Ceiling lamps dazzle the two cameras on an inspection robot's head, so each housing needs a shade over its top and down its outer side. A housing is 82 mm wide and 129 mm long; its front plate stands 3 mm ahead of that. The camera's window lies in this plate, with its centre 6.5 mm below the plate's middle. Two M3 screws enter the top on the centre line, 5.5 mm from each end, through spacers 2 mm high. The left and right housings both need one, with the shaded side outward. A centre body stands 5 mm from each housing's inner side, and the cameras tilt past it. Hands touch the shades when the head is cleaned or turned. The yearly number is 240.

One part number for both sides would need a shade that is the same from end to end. But the front must reach far out against the lamps, and the rear must stay short, because it swings down when the cameras look up. So one blank serves both sides and is bent to a left and a right hand, 120 a year of each. The model is the right-hand one, seen from the front.

It is laser-cut from 2 mm aluminium 5052 and bent once. It is 183 mm long: 11 mm past the housing at the rear and 43 mm at the front, so it reaches 40 mm ahead of the front plate. Two 3.4 mm holes, 118 mm apart, match the housing's screws.

Across, the top stops 2 mm short of the housing's inner side and stays clear of the centre body. On the outer side it bends down with a 5 mm inside radius, 4 mm away from the housing, and covers the upper 24 mm of that wall. The free corners are rounded to 6 mm, and the piece is tumbled before painting, because hands meet its edges.

The ceiling lamps set the reach at the front. The shade's underside is 49.5 mm above the window's centre. A front end as short as the rear one would reach only 8 mm ahead of the plate and shade that centre only from lamps steeper than 81°, which is too little. At 40 mm, with the cameras level, it shades the centre from lamps steeper than 51°; lower ones still reach it.

The part in OpenSCAD (millimetres):

```openscad
// Sunshade, right hand as seen from the front; the left hand is its mirror image.
// The origin is on the housing's centre line at mid-length, in the middle of the
// top sheet's thickness, 3 mm above the housing; x points to the outer side, y to
// the rear.

$fn = 96;
eps = 0.01;

SHEET_T = 2;
CAMERA_L = 129;
LUG_SCREW = 5.5;
SHADE_FRONT = 43;  // past the housing's front end: 40 ahead of the front plate, against ceiling lamps
SHADE_REAR = 11;  // past its rear end, which swings down when the cameras look up
SHADE_IN = 39;
SHADE_OUT = 46;
SHADE_DROP = 27;
CLEAR_M3 = 3.4;

END_SCREW_Y = [LUG_SCREW, CAMERA_L - LUG_SCREW];
SHADE_BEND = 5;  // inside radius
CORNER_R = 6;

SHADE_L = SHADE_FRONT + CAMERA_L + SHADE_REAR;
SHADE_MID = (SHADE_REAR - SHADE_FRONT) / 2;

// Area below and inside one skin of the bent sheet, with its corner at [x, z].
module under_skin(x, z, r, over = 0) {
    left = -SHADE_IN - over;
    low = -SHADE_DROP - over;
    hull() {
        translate([x - r, z - r]) circle(r);
        polygon([[left, low], [x, low], [x, z - r], [x - r, z], [left, z]]);
    }
}

// The section of the bent sheet.
module folded() {
    difference() {
        under_skin(SHADE_OUT + SHEET_T / 2, SHEET_T / 2, SHADE_BEND + SHEET_T);
        under_skin(SHADE_OUT - SHEET_T / 2, -SHEET_T / 2, SHADE_BEND, 1);
    }
}

// A flap from x = 0 to l, with its two corners at x = 0 rounded.
module flap(l, w, r) {
    hull() {
        for (side = [-1, 1])
            translate([r, side * (w / 2 - r)]) circle(r);
        translate([r, -w / 2]) square([l - r, w]);
    }
}

difference() {
    intersection() {
        translate([0, SHADE_MID, 0])
            rotate([90, 0, 0])
                linear_extrude(SHADE_L + 2 * eps, center = true)
                    folded();

        // outline of the top, seen from above
        translate([-SHADE_IN, SHADE_MID, -SHADE_DROP - SHEET_T])
            linear_extrude(SHADE_DROP + 2 * SHEET_T)
                flap(SHADE_IN + SHADE_OUT + SHEET_T, SHADE_L, CORNER_R);

        // outline of the drop, seen from the side
        translate([SHADE_OUT + SHEET_T, SHADE_MID, -SHADE_DROP])
            rotate([0, -90, 0])
                linear_extrude(SHADE_IN + SHADE_OUT + 2 * SHEET_T)
                    flap(SHADE_DROP + SHEET_T, SHADE_L, CORNER_R);
    }

    for (y = END_SCREW_Y)
        translate([0, y - CAMERA_L / 2, 0])
            cylinder(d = CLEAR_M3, h = SHEET_T + 2 * eps, center = true);
}
```
